A brush gearmotor hangs under an aluminium block at the end of a robot's arm. This part connects the two.

Datum: the block's front end and underside.
- Block: 30 mm wide, with M4 threads in both sides, 7 and 48 mm behind the front end and 5.5 mm above the underside. Its long lower edges have 1.6 mm chamfers.
- The arm, on which the block tilts, ends 57.5 mm behind the block's front end.
- Motor: 43 mm in diameter, lying behind its mounting face. The face's centre is 1.1 mm ahead of the datum and 32.1 mm below it, and the shaft points forward and 3 degrees down from the block.
- Motor face: 25 mm pilot, four M4 threads on a 35 mm circle.
- A separate clamp steadies the motor's rear.
- Load: 30 N on the brush shaft, acting up to 63 mm from the block's lower front edge. Motor torque 0.8 N m, peaks 2.4 N m.
- The part is painted. One per robot, 150 robots a year.

The block offers its sides and the motor its front face, so one piece of bent sheet can reach both. A channel wraps the block from below, and its floor runs on into a nose that bends down by 93 degrees, which gives the shaft its 3 degrees.

I choose 2.5 mm of 5052-H32, which bends better than harder alloys and still takes countersunk screws. The neck at the bend is 24 mm wide. There 30 N x 63 mm gives 1.9 N m and 76 MPa, even without the rear clamp's help.

The channel is 30.5 mm wide inside, so there is 0.25 mm a side for paint and bending error. Its bends have an inside radius of 2.5 mm, so the floor is flat to 12.75 mm either side of the middle. With 1.6 mm chamfers the block's underside is flat to 13.4 mm and meets the bends 0.09 mm above the floor. I therefore ask the block's designer for 2.3 mm chamfers: they end at 12.7 mm, so that the block lies on the floor, and stay 1.2 mm below its M4 threads. Two screws on each side hold the block. The nose is rounded to 22.5 mm round the motor's axis and has a 25.2 mm hole for the pilot.

The screw holes are drilled after bending, so that they stay round and in place.

The model, in OpenSCAD:

```openscad
// Cradle. x points forward and z up; the block's front end is at x = 288, its underside at z = -1 and its middle at y = 0.

$fn = 96;
eps = 0.01;

RIGHT = -1;
LEFT = 1;
SIDES = [RIGHT, LEFT];
CLEAR_4 = 4.5;  // clearance hole for M4
ARM_T = 4;
ARM_GAP = 22;
ARM_HALF = ARM_GAP / 2 + ARM_T;
TONGUE_V = 4.5;
CRADLE_SCREWS = [240, 281];
CRADLE_U = [231, 288];
CRADLE_V = [-3.5, 13];
CRADLE_T = 2.5;  // sheet thick enough to countersink
CRADLE_NOSE = 22.5;
HEAD_DROOP = 3;
CRADLE_SINK = 7.8;  // two thirds of the sheet deep; the heads stand 0.3 proud
CRADLE_PLAY = 0.25;
BRUSH_AXIS_DROP = 27;
BRUSH_PILOT_D = 25;
BRUSH_SCREW_R = 17.5;

CRADLE_BEND = [CRADLE_U[1], 0, CRADLE_V[0] - CRADLE_T];
CRADLE_HALF = ARM_HALF + CRADLE_PLAY + CRADLE_T;
neck = ARM_HALF - CRADLE_T - 0.5;

function polar(r, angle) = [r * cos(angle), r * sin(angle)];

// z along the brush shaft, x downward
module brush_face() {
    translate(CRADLE_BEND)
        rotate([0, 90 + HEAD_DROOP, 0])
            translate([BRUSH_AXIS_DROP, 0, CRADLE_T])
                children();
}

// A drilled hole that runs down from z = 0, with a 90 degree countersink.
module drilled(d, depth, sink) {
    rotate_extrude()
        polygon([
            [0, eps], [sink / 2, eps], [sink / 2, 0],
            [d / 2, (d - sink) / 2], [d / 2, -depth], [0, -depth]
        ]);
}

// An upright outline with its two lower corners rounded.
module trough(half, bottom, top, r) {
    hull() {
        for (s = SIDES)
            translate([s * (half - r), bottom + r])
                circle(r);
        translate([-half, top - 1])
            square([2 * half, 1]);
    }
}

module channel() {
    translate([CRADLE_U[0], 0, 0])
        rotate([90, 0, 90])
            linear_extrude(CRADLE_U[1] - CRADLE_U[0])
                difference() {
                    trough(CRADLE_HALF, CRADLE_V[0], CRADLE_V[1], 2 * CRADLE_T);
                    trough(CRADLE_HALF - CRADLE_T, CRADLE_V[0] + CRADLE_T, CRADLE_V[1] + 1, CRADLE_T);
                }
}

// The bend from the web down to the nose, running a little into both.
module bend() {
    steps = 31;
    turn = 90 + HEAD_DROOP;
    down = polar(eps, -turn);
    translate(CRADLE_BEND)
        rotate([90, 0, 0])
            linear_extrude(2 * neck, center = true)
                polygon(concat(
                    [[-eps, 2 * CRADLE_T]],
                    [for (k = [0:steps]) polar(2 * CRADLE_T, 90 - turn * k / steps)],
                    [polar(2 * CRADLE_T, -HEAD_DROOP) + down, polar(CRADLE_T, -HEAD_DROOP) + down],
                    [for (k = [0:steps]) polar(CRADLE_T, -HEAD_DROOP + turn * k / steps)],
                    [[-eps, CRADLE_T]]
                ));
}

// face of the gearmotor: pilot 25, four M4 on 35
module nose() {
    brush_face()
        linear_extrude(CRADLE_T)
            difference() {
                union() {
                    circle(CRADLE_NOSE, $fn = 192);
                    translate([-BRUSH_AXIS_DROP, -neck])
                        square([BRUSH_AXIS_DROP, 2 * neck]);
                }
                circle(BRUSH_PILOT_D / 2 + 0.1, $fn = 192);
            }
}

difference() {
    union() {
        channel();
        bend();
        nose();
    }

    brush_face()
        for (angle = [45:90:315])
            translate([BRUSH_SCREW_R * cos(angle), BRUSH_SCREW_R * sin(angle), CRADLE_T])
                drilled(CLEAR_4, CRADLE_T + 0.5, CRADLE_SINK);

    for (u = CRADLE_SCREWS, s = SIDES)
        translate([u, s * CRADLE_HALF, TONGUE_V])
            rotate([-90 * s, 0, 0])
                drilled(CLEAR_4, CRADLE_T + 0.5, CRADLE_SINK);
}
```
